- Hand control of a meter socket's bypass: it turns two nylon cranks through 75°.
- Datum: x from the meter's centre line; the shaft axis lies 18 mm from the back wall.
- Crank hubs have 10.1 mm bores, from x = 36 to 55 on each side. A 4 x 22 mm spring pin at x = ±41 drives each one, square to its crank. The cranks stand 23.5° ahead of the handle in the raising direction.
- Supports at x = ±77 to 79.5 have openings 10.3 mm high. A push-on clip goes outside the left one. The shaft is pushed in from the right, through supports and hubs.
- Lowered, the handle hangs 29° out from the wall, behind a cover at 124 mm. Raised, it must block that cover.
- The meter's flange has a radius of 88.3 mm; the box's side is at x = 125.5. A 13 mm vinyl grip is moulded on.
- The cranks resist with an estimated 950 N at 22 mm radius. The hand may pull 150 N.
- 15,000 a year.

Shaft and handle are one bent 10 mm rod, so no joint between them has to carry the hand's torque. The shaft has no shoulder, because it must pass through both supports and both hubs.

The handle reaches 190 mm from the shaft. That brings the cranks' 950 N down to 950 x 22 / 190 = 110 N at the hand. Lowered, the grip's end stays about 8 mm behind the cover. Raised, the rod stands 78 mm in front of it, so the box can't close.

At x = 107.5 the handle runs about midway between the meter's flange and the box's side.

At 150 N the handle sees up to 150 x 190 / 98 mm³ = 290 MPa near the bend, too much for mild steel. The first pin hole also takes the full 28.5 N·m. I therefore use C45, zinc plated. The bend's inside radius is 10 mm, one rod diameter.

Both 4 mm pin holes lie at 66.5° to the handle, which sets the cranks at their angle.

CAD program (build123d, mm):

```python
"""Lever, drawn about the shaft's axis: x from the meter's centre line, y up, z out from the wall.

The handle is drawn straight down; fitted and lowered, it is turned 29 degrees from there toward +z.
"""

from build123d import *

SHAFT_D = 10
SHAFT_END = -86
LEVER_X, LEVER_L, LEVER_R, LEVER_LEAN, TRAVEL = 107.5, 190, 15, 29, 75
CROSS_PIN_X = 41
CROSS_PIN_D = 4
CROSS_PIN_TURN = LEVER_LEAN + TRAVEL / 2 - 90
drilled = True

with BuildPart() as lever:
    with BuildLine():
        FilletPolyline((SHAFT_END, 0), (LEVER_X, 0), (LEVER_X, -LEVER_L), radius=LEVER_R)
    with BuildSketch(Plane.YZ.offset(SHAFT_END)):
        Circle(SHAFT_D / 2)
    sweep()
    if drilled:
        with Locations(*[Pos(x, 0) * Rot(CROSS_PIN_TURN, 0, 0) for x in (-CROSS_PIN_X, CROSS_PIN_X)]):
            Hole(CROSS_PIN_D / 2)

result = lever.part
```
